The oval base of a greenhouse robot needs its outer wall. Two rigid rings give the shape: 631 x 488 mm, with end arcs of 206.5 mm radius and side arcs of 383.5 mm. Heights are from the floor; a bearing is the way the wall faces at that place, from straight ahead.

Both rings have screw pilots for 3.5 mm tapping screws, at heights of 107 and 352 mm, on bearings of 25, 70, 110 and 148 degrees to each side. The deck's underside is at 356 mm. The chassis plate's underside, at 100 mm, should be hidden, but a beam crosses below at 75 mm.

A main switch with a 22 mm thread sits at 118 degrees right, 185 mm high. A charging socket with a 12 mm thread sits at 135 degrees left, 200 mm high. A battery 151 mm wide comes out through the tail, which has its own cover. The wall carries only knocks. Five a year.

The rings give the stiffness, so a thin wall is enough. I use 1.5 mm ABS, laser-cut flat with all its holes and rolled warm to the oval. One strip about 1.57 m long goes round from one side of the tail to the other, with no joint at the front.

It is 261 mm high. The top meets the deck's underside. The lower edge is at 95 mm, which hides the chassis plate and stays 20 mm above the beam.

The tail is left open over 56 degrees of the end arc. That is 195 mm straight across, so the 151 mm battery passes. The last screws are about 14 mm from the cut edges and hold them against the rings.

The sixteen screw holes are 3.9 mm. Switch and socket get 22.3 and 12.2 mm holes.

The model, in CadQuery:

```python
"""Skirt, the wall of the oval drum. x is straight ahead, y to the left; z = 0 is the lower edge, 95 mm above the floor."""

import math
import cadquery as cq

CLEAR_35 = 3.9
OVAL_X, END_R, SIDE_R, END_ANGLE, OVAL_FLAT = 19, 208, 385, 53, 3  # short flats between the arcs
END_X = (SIDE_R - END_R) * math.cos(math.radians(END_ANGLE)) + OVAL_FLAT * math.sin(math.radians(END_ANGLE))
SIDE_Y = (SIDE_R - END_R) * math.sin(math.radians(END_ANGLE)) - OVAL_FLAT * math.cos(math.radians(END_ANGLE))
DECK_Z = 360
DECK_T = 4
SKIRT_Z = 95
SKIRT_T = 1.5
FORMER_T = 8
HATCH_FROM = 152
SKIRT_SCREWS_AT = (-148, -110, -70, -25, 25, 70, 110, 148)
SWITCH_AT, SOCKET_AT = (-118, 185), (135, 200)  # bearing and height
PANEL_THREAD = 22
SOCKET_THREAD = 12
PANEL_HOLES = [(SWITCH_AT, PANEL_THREAD + 0.3), (SOCKET_AT, SOCKET_THREAD + 0.2)]
CHASSIS_Z, CHASSIS_T = 100, 3
CHASSIS_TOP = CHASSIS_Z + CHASSIS_T
UP = (0, 0, 1)


def polar(r, angle):
    return r * math.cos(math.radians(angle)), r * math.sin(math.radians(angle))


def drilled(body, d, depth, places):
    for place in places:
        body = body.cut(cq.Workplane(place).circle(d / 2).extrude(-depth))
    return body


def arc_points(x, y, r, start, size):
    """The start, middle and end of an arc."""
    turns = [polar(r, start + part * size) for part in (0, 0.5, 1)]
    return [(x + dx, y + dy) for dx, dy in turns]


def oval(gap):
    """The drum's plan, so far inside the skirt's outer face."""
    arcs = []
    for way, turn in ((1, 0), (-1, 180)):
        arcs.append(arc_points(OVAL_X + way * END_X, 0, END_R - gap, turn - END_ANGLE, 2 * END_ANGLE))
        arcs.append(arc_points(OVAL_X, -way * SIDE_Y, SIDE_R - gap, turn + END_ANGLE, 180 - 2 * END_ANGLE))
    plan = cq.Workplane("XY").moveTo(*arcs[-1][2])
    for start, middle, end in arcs:
        plan = plan.lineTo(*start).threePointArc(middle, end)
    return plan.close()


def on_oval(bearing, z, gap=0):
    """The place on the drum that faces that bearing, its z outward."""
    out = cq.Vector(*polar(1, bearing))
    if abs(out.x) > math.cos(math.radians(END_ANGLE)):
        point = cq.Vector(OVAL_X + math.copysign(END_X, out.x), 0, z) + out * (END_R - gap)
    else:
        point = cq.Vector(OVAL_X, -math.copysign(SIDE_Y, out.y), z) + out * (SIDE_R - gap)
    return cq.Plane(origin=point, xDir=UP, normal=out)


SKIRT_SCREW_Z = (CHASSIS_TOP + FORMER_T / 2, DECK_Z - DECK_T - FORMER_T / 2)
SKIRT_H = DECK_Z - DECK_T - SKIRT_Z


def drum_wall(edge, screws):
    """The drum's wall without the tail behind that bearing."""
    tail = (
        cq.Workplane("XY", origin=(OVAL_X - END_X, 0, 0))
        .polyline([(0, 0), polar(2 * END_R, edge), polar(2 * END_R, -edge)])
        .close()
        .extrude(SKIRT_H)
    )
    wall = oval(0).extrude(SKIRT_H).cut(oval(SKIRT_T).extrude(SKIRT_H)).cut(tail)
    return drilled(wall, CLEAR_35, 5, [on_oval(bearing, z - SKIRT_Z, -1) for z in SKIRT_SCREW_Z for bearing in screws])


skirt = drum_wall(HATCH_FROM, SKIRT_SCREWS_AT)
for (bearing, z), d in PANEL_HOLES:
    skirt = drilled(skirt, d, 5, [on_oval(bearing, z - SKIRT_Z, -1)])

result = skirt
```
